Winds up used thread in a push-operated cleaning pen, a step for each push, and must never give it back.

- Axle: 2.4 mm at the foot. Heights are measured from the floor at its foot. Angles run anticlockwise, seen from above, from the direction of the pen's rear.
- Thread: 0.2 mm, up to 5.2 m in all; about 4 to 8 mm is wanted per push.
- Drive gear on the same axle, with 18 teeth, from 7.2 mm up. It turns 127 degrees forward (anticlockwise) and back with each push. Two opposite sprung pawls, 1.2 mm high, reach 4.65 mm radius at the gear's underside. At rest their noses stand at -42 and 138 degrees. Allow 13 degrees of approach, plus play.
- Back-stop: a sprung pawl on the floor, 1.5 mm high, resting at 5.0 mm radius and 17 degrees.
- A rack passes above 9.2 mm.
- Side walls stand 5.6 mm from the axle's centre.
- 300,000 needed a year.

Two ratchets and a spool share one acetal moulding, so no joint lies between drive and back-stop. Both ratchets have 18 teeth, a 20-degree pitch. Of the gear's 127 degrees, 13 go on approach, which leaves enough for five teeth, or 100 degrees, and 14 degrees for play. If the thread pulls hard, the pawls' flex can use these up and cost a tooth, which leaves four, or 80 degrees.

The core's radius of 2.6 mm, plus half the thread's thickness, sets the first draw at about 4.7 mm, or 3.8 mm with four teeth. With 5.2 m wound in a width of 5.2 mm, the pack grows to about 4.4 mm radius, where 100 degrees draws about 7.7 mm. It stays inside the 5.4 mm flanges.

The lower rim carries the back-stop's saw teeth. On the upper flange stands a ring with inward teeth for the gear's pawls. It has a tapered lead-in, so the pawls close as the gear drops in, and it ends at 8.7 mm, 0.5 below the rack. Split slides form the space for the thread.

The part in FreeCAD (millimetres):

```python
"""Take-up reel."""

import FreeCAD as App
import Part
from FreeCAD import Vector
from math import cos, radians, sin

PLAY = 0.2
LEAD_IN = 0.3
DETENT_ANGLE = 17
TAKE_UP_R = 5.4
TAKE_UP_CORE_R = 2.6
REEL_BORE = 2.6
DISC_T = 0.8
PACK_Z = PLAY + DISC_T
TAKE_UP_W = 5.2
GEAR_Z = PACK_Z + TAKE_UP_W + DISC_T + PLAY
TOOTH_H = 0.4
CLUTCH_R = 4.7
CLUTCH_RAMP = 6
PAWL_H = 1.2
PAWL_NOSE = -42
GEAR_TEETH = 18
RATCHET_TEETH = GEAR_TEETH  # clutch and back-stop have the gear's pitch, so they are in time however reel and gear go in
PAWL_GAP = 13  # the pawls come to rest this far behind a tooth, so they drop in despite their play and flex


def polar(r, angle, z):
    return Vector(r * cos(radians(angle)), r * sin(radians(angle)), z)


def make_spool(core, rim, teeth, flange, width, height):
    """A spool with saw teeth round its lower rim; the thread is hitched round its core."""
    saw = [polar(r, DETENT_ANGLE + 1 + k * 360 / teeth, PLAY) for k in range(teeth) for r in (rim - TOOTH_H, rim)]
    saw_disc = Part.Face(Part.makePolygon(saw + saw[:1])).extrude(Vector(0, 0, DISC_T))
    upper_disc = Part.makeCylinder(flange, DISC_T, Vector(0, 0, PACK_Z + width))
    return (
        Part.makeCylinder(core, height)
        .multiFuse([saw_disc, upper_disc])
        .cut(Part.makeCylinder(REEL_BORE / 2, height))
    )


spool = make_spool(TAKE_UP_CORE_R, TAKE_UP_R, RATCHET_TEETH, TAKE_UP_R, TAKE_UP_W, GEAR_Z)

# inner ratchet for the gear's pawls, with a lead-in
ratchet_z = GEAR_Z - PLAY
ratchet_h = PLAY + PAWL_H + LEAD_IN
pitch = 360 / RATCHET_TEETH
edges = []
for k in range(RATCHET_TEETH):
    angle = PAWL_NOSE + PAWL_GAP + k * pitch
    tip = polar(CLUTCH_R - TOOTH_H, angle, ratchet_z)
    ramp_end = polar(CLUTCH_R, angle + CLUTCH_RAMP, ratchet_z)
    gap_middle = polar(CLUTCH_R, angle + (CLUTCH_RAMP + pitch) / 2, ratchet_z)
    next_root = polar(CLUTCH_R, angle + pitch, ratchet_z)
    next_tip = polar(CLUTCH_R - TOOTH_H, angle + pitch, ratchet_z)
    edges += [
        Part.LineSegment(tip, ramp_end).toShape(),
        Part.Arc(ramp_end, gap_middle, next_root).toShape(),
        Part.LineSegment(next_root, next_tip).toShape(),
    ]
pocket = Part.Face(Part.Wire(edges)).extrude(Vector(0, 0, ratchet_h))
ratchet = Part.makeCylinder(TAKE_UP_R, ratchet_h, Vector(0, 0, ratchet_z)).cut(pocket)

lead_in = Part.makeCone(
    CLUTCH_R - TOOTH_H - PLAY / 2, CLUTCH_R + PLAY / 2, LEAD_IN, Vector(0, 0, GEAR_Z + PAWL_H)
)

result = spool.fuse(ratchet).cut(lead_in).removeSplitter()
Part.show(result)
```
